Five of these carry the tray deck of a can-sorting machine and hold its underside 100 mm above a steel table. Table and deck each offer a recess 11 mm across and 2.5 mm deep, with a 6.6 mm hole through its middle; an M6 screw comes through from the far side and reaches 10.5 mm beyond the table's face, or 7 mm beyond the deck's. Deck, drawers and trays weigh about 13 kg, an operator may pull a drawer against its stop with 100 N, the room is clean and dry, and we need 100 a year.

The leg sets a height and resists a sideways pull, so I make it a plain round pillar, turned from 303 stainless steel, which cuts freely and needs no paint. The body is 15.875 mm across, a 5/8 inch bar size, and 100 mm long between its shoulders.

As a cantilever one leg gives 3EI/L³ = 3 x 193,000 x 3,118 / 100³ = 1,800 N/mm. Five together move about 0.01 mm under 100 N.

Each end has a spigot 10.9 mm across and 2 mm long. It centres in the 11 mm recess and stops 0.5 mm short of the floor, so the shoulder carries the load. An M6 thread runs 15 mm deep from each spigot's face; the longer screw enters 12.5 mm. Both ends are alike, so the leg cannot be fitted upside down. Small chamfers lead the spigots in.

CAD program (build123d, mm):

```python
"""Leg."""

import math
from functools import cache
from build123d import *

PITCH = {2: 0.4, 2.5: 0.45, 3: 0.5, 4: 0.7, 5: 0.8, 6: 1, 8: 1}  # M8 is fine pitch
DRILL_POINT = 118
LEAD_IN = 0.4
UP = (0, 0, 1)
DOWN = (0, 0, -1)
STAND, HANG = (Align.CENTER, Align.CENTER, Align.MIN), (Align.CENTER, Align.CENTER, Align.MAX)


def spots(way, level, points):
    """Places on the face that looks along `way` at `level`; the points give the other two coordinates."""
    k = [abs(v) for v in way].index(1)
    return [Location(Plane((*p[:k], level, *p[k:]), z_dir=way)) for p in points]


PILLAR_THREAD = 15
PILLAR_SPIGOT = 2
PILLAR_SEAT_D = 11
PILLAR_PLAY = 0.1
LEG_D, LEG_H = 15.875, 100


def barrel(d, z0, z1, mode=Mode.ADD):
    with Locations((0, 0, z0)):
        Cylinder(d / 2, z1 - z0, align=STAND, mode=mode)


def drilled(places, d, depth, point=False):
    with Locations(*places):
        barrel(d, -depth, 0, Mode.SUBTRACT)
        if point:
            with Locations((0, 0, -depth)):
                Cone(0, d / 2, d / 2 / math.tan(math.radians(DRILL_POINT / 2)), align=HANG, mode=Mode.SUBTRACT)


def tapped(places, d, depth):
    """A blind thread, with its tap drill three pitches deeper."""
    drilled(places, d, depth)
    drilled(places, d - PITCH[d], depth + 3 * PITCH[d], point=True)


def pillar(d, height):
    with BuildPart() as bar:
        barrel(d, 0, height)
        chamfer(bar.edges().filter_by(GeomType.CIRCLE), LEAD_IN)
        barrel(PILLAR_SEAT_D - PILLAR_PLAY, -PILLAR_SPIGOT, height + PILLAR_SPIGOT)
        ends = bar.edges().filter_by(GeomType.CIRCLE).sort_by(Axis.Z)
        chamfer([ends[0], ends[-1]], LEAD_IN)
        tapped(spots(DOWN, -PILLAR_SPIGOT, [(0, 0)]) + spots(UP, height + PILLAR_SPIGOT, [(0, 0)]), 6, PILLAR_THREAD)
    return bar.part


@cache
def make_leg():
    return pillar(LEG_D, LEG_H)


result = make_leg()
```
